- Closes a wall-hung thermostat box and carries the switch behind it. Datum: middle of the front face, x right, y up, z forward.
- Base: rim 2 mm thick, 120 × 80 mm inside, at z −9.5. Ø7.2 corner bosses with 3 mm pilot holes end at z −14.5, at (±55, ±34.5).
- Switch: Ø6 spindle at (29.5, 0); two M4 pillars, Ø7.1, end at z −4, at (29.5, ±14).
- Dial surround: Ø51, centred on the spindle; its 2.5 mm floor lies on the front face, with Ø7.6 holes round the M4 collar screws.
- Front face: also takes a 21 × 6 mm label, at (−38, 31), and a Ø10 badge, both sunk 0.3 mm.
- Capillary, Ø1.2: runs straight along y 0, z −20 from x −60 to −49. Hand pulls on it must end here.
- A rubber plug in the left wall, round the capillary, must be pressed home; its inner flange reaches z −10.75.
- Hosed down (IP56), hung in the sun, live parts inside.
- 50,000 a year.

Sun, water and live parts lead to UV-stabilised V0 polycarbonate, injection moulded.

A groove between skirt and inner lip takes a 3 mm sponge strip. Its floor lies 2.1 mm above the rim, so the strip is squeezed 30%. The inner lip reaches z −11 and so wedges the plug by 0.25 mm.

Four wells, 11.5 mm deep, sink the screw heads. Behind each, a 0.8 mm recess squeezes a 1 mm O-ring by 20% on the base's boss.

The spindle gets a seat for a 6 × 2 O-ring. Round each M4 screw a Ø7.4 spigot, 1.33 mm high, keys the dial surround and leaves 1.17 mm under the collar for a 1.5 mm O-ring.

For the capillary, a rib carries a groove 0.3 mm deep. A screw boss beside it and a heel beyond let a washer press the tube into the groove, so a pull stops at the lid.

The badge's recess lies 2 mm left of the middle of the face, at x −2. In the middle it would reach x 5, but the dial surround begins at x 4 and would cover 1 mm of the badge. At x −2 the recess ends at x 3, which leaves 1 mm between them.

The model, in FreeCAD:

```python
"""Lid."""

import FreeCAD as App
import Part
from FreeCAD import Vector
from math import radians, tan

IN_W = 120
IN_H = 80
IN_R = 5
WALL = 2
DRAFT = 1
PLAY, SKIRT, SKIRT_Z, STEP_Z, STEP_DRAFT = 0.25, 1.5, -11.5, -5.5, 8
LID_OUT = WALL + PLAY + SKIRT
WELL_X, WELL_Y, WELL_D, PANEL_R = 55, 34.5, 7.5, 4.7
WELLS = [(sx * WELL_X, sy * WELL_Y) for sx in (-1, 1) for sy in (-1, 1)]
WELL_Z = -11.5
BOSS_Z = -14.5
CORE_DRAFT = 0.6
GROOVE_Z = -7.4
LIP_Z = -11
RING_GAP = 0.8
FIX_CORD, FIX_SQUEEZE = 1.5, 0.22  # the O-rings at the M4 screws are thicker than those at the lid screws, since both lid and dial surround set their gap
LABEL_AT, LABEL, BADGE_AT, BADGE_D = (-38, 31), (21, 6, 1.5), (-2, 0), 10  # the badge lies 1 mm clear of the dial surround
KNOB_X = 29.5
FIX_Y = 14
PILLAR_D = 7.1
PILLAR_Z = -4
SPIGOT_D = 7.4
SEAL_D, SEAL_DEPTH = 9.2, 2.5  # seat of the 6 x 2 O-ring
EXIT_Z = -20
HOLD_X, HOLD_Y, HOLD_D, HOLD_RIB, HOLD_BED = -53.5, 2.3, 6.2, (8, 2.1), 0.3  # the capillary's clamp, on the lid
SMALL_PILOT = 2.5
BEZEL_FLOOR = 2.5
SPIGOT_H = BEZEL_FLOOR - FIX_CORD * (1 - FIX_SQUEEZE)
STEM_D = 6
TUBE_D = 1.2


def rounded(width, height, radius, z=0):
    """A rectangle with rounded corners."""
    x, y = width / 2 - radius, height / 2 - radius
    corners = [(x, y), (-x, y), (-x, -y), (x, -y)]
    if not radius:
        return Part.makePolygon([Vector(cx, cy, z) for cx, cy in corners + corners[:1]])
    arcs = [
        Part.makeCircle(radius, Vector(cx, cy, z), Vector(0, 0, 1), 90 * i, 90 * i + 90)
        for i, (cx, cy) in enumerate(corners)
    ]
    edges = []
    for i, arc in enumerate(arcs):
        edges += [Part.makeLine(arcs[i - 1].Vertexes[-1].Point, arc.Vertexes[0].Point), arc]
    return Part.Wire(edges)


def block(width, height, radius, z0, z1, draft):
    """A block with rounded corners, width by height at z0 and drafted from there to z1."""
    inset = abs(z1 - z0) * tan(radians(draft))
    end = rounded(width - 2 * inset, height - 2 * inset, radius and radius - inset, z1)
    return Part.makeLoft([rounded(width, height, radius, z0), end], True, True)


def round_end(body, z, radius):
    """The body with its edges at z rounded."""
    return body.makeFillet(radius, [e for e in body.Edges if abs(e.BoundBox.Center.z - z) < 0.01])


def tub(out, z0, z1, draft=DRAFT, radius=0):
    """The box's inside outline, grown by out at z0, drafted from there to z1, and rounded there."""
    body = block(IN_W + 2 * out, IN_H + 2 * out, IN_R + out, z0, z1, draft)
    if radius:
        body = round_end(body, z1, radius)
    return body


def post(points, d, z0, z1, draft=DRAFT):
    """Bosses or cored holes at points, d across at z0 and drafted from there to z1."""
    end = d / 2 - abs(z1 - z0) * tan(radians(draft))
    profile = [Vector(0, 0, z0), Vector(0, -d / 2, z0), Vector(0, -end, z1), Vector(0, 0, z1), Vector(0, 0, z0)]
    body = Part.Face(Part.makePolygon(profile)).revolve(Vector(0, 0, 0), Vector(0, 0, 1), 360)
    return [body.translated(Vector(x, y, 0)) for x, y in points]


panel = block(2 * (WELL_X + PANEL_R), 2 * (WELL_Y + PANEL_R), PANEL_R, 0, STEP_Z, -STEP_DRAFT)
panel = round_end(panel, 0, 0.8)
# the panel's foot, on the step
foot = App.BoundBox(
    -WELL_X - PANEL_R - 1.3, -WELL_Y - PANEL_R - 1.3, STEP_Z - 0.1,
    WELL_X + PANEL_R + 1.3, WELL_Y + PANEL_R + 1.3, STEP_Z + 0.1,
)
lid = tub(LID_OUT, SKIRT_Z, STEP_Z, radius=1.8).fuse(panel)
lid = lid.makeFillet(1, [e for e in lid.Edges if foot.isInside(e.BoundBox)])

# the gasket's groove lies between the skirt and an inner lip
lid = (
    lid.cut(tub(WALL + PLAY, SKIRT_Z, GROOVE_Z))
    .fuse(tub(-PLAY, GROOVE_Z, LIP_Z))
    .cut(tub(-PLAY - SKIRT, LIP_Z, -WALL, 3, 0.8))
)

lid = (
    lid.fuse(post(WELLS, WELL_D + 1.8, -1.5, BOSS_Z, CORE_DRAFT))
    .cut(post(WELLS, WELL_D, 0, WELL_Z))
    .cut(post(WELLS, 3.8, WELL_Z, BOSS_Z, 0))
    .cut(post(WELLS, 5.8, BOSS_Z, BOSS_Z + RING_GAP, 0))  # 0.2 under the O-ring's outside, which so stays in
)

# seat of the spindle's O-ring; bosses for the switch, whose spigots key the bezel and carry the screws' O-rings
knob = [(KNOB_X, 0)]
lid = (
    lid.fuse(post(knob, SEAL_D + 3.4, -WALL, -SEAL_DEPTH - 1.5))
    .cut(post(knob, SEAL_D, 0, -SEAL_DEPTH, 0))
    .cut(post(knob, STEM_D + 0.4, 0, -2 * WALL, 0))
)
fixings = [(KNOB_X, -FIX_Y), (KNOB_X, FIX_Y)]
lid = (
    lid.fuse(post(fixings, PILLAR_D + 0.7, -WALL, PILLAR_Z))
    .fuse(post(fixings, SPIGOT_D, 0, SPIGOT_H))
    .cut(post(fixings, 4.4, SPIGOT_H, PILLAR_Z, CORE_DRAFT))
)

# a screw and washer, with a heel opposite, press the capillary into a grooved rib, which also backs the grommet
bed = EXIT_Z + TUBE_D / 2 - HOLD_BED
for x, z in ((HOLD_X - 0.5, bed), (HOLD_X - 1.5, LIP_Z)):
    rib = block(*HOLD_RIB, 0, -WALL, z, CORE_DRAFT).translated(Vector(x, 0, 0))
    lid = lid.fuse(rib)
hold = [(HOLD_X, HOLD_Y)]
heel_h = TUBE_D - HOLD_BED
heel = Part.makeBox(2.6, 1, heel_h, Vector(HOLD_X - 1.3, HOLD_Y + 1.5, bed - heel_h))
capillary = Part.makeCylinder(
    TUBE_D / 2, 2 * HOLD_RIB[0], Vector(HOLD_X + HOLD_RIB[0], 0, EXIT_Z), Vector(-1, 0, 0)
)
lid = (
    lid.fuse(post(hold, HOLD_D, -WALL, bed, CORE_DRAFT))
    .cut(post(hold, SMALL_PILOT, bed, -WALL, CORE_DRAFT))
    .fuse(heel)
    .cut(capillary)
)

badge = Part.makeCylinder(BADGE_D / 2, 0.3, Vector(*BADGE_AT, -0.3))
label = Part.Face(rounded(*LABEL)).extrude(Vector(0, 0, -0.3)).translated(Vector(*LABEL_AT, 0))
result = lid.cut(badge).cut(label).removeSplitter()
Part.show(result)
```
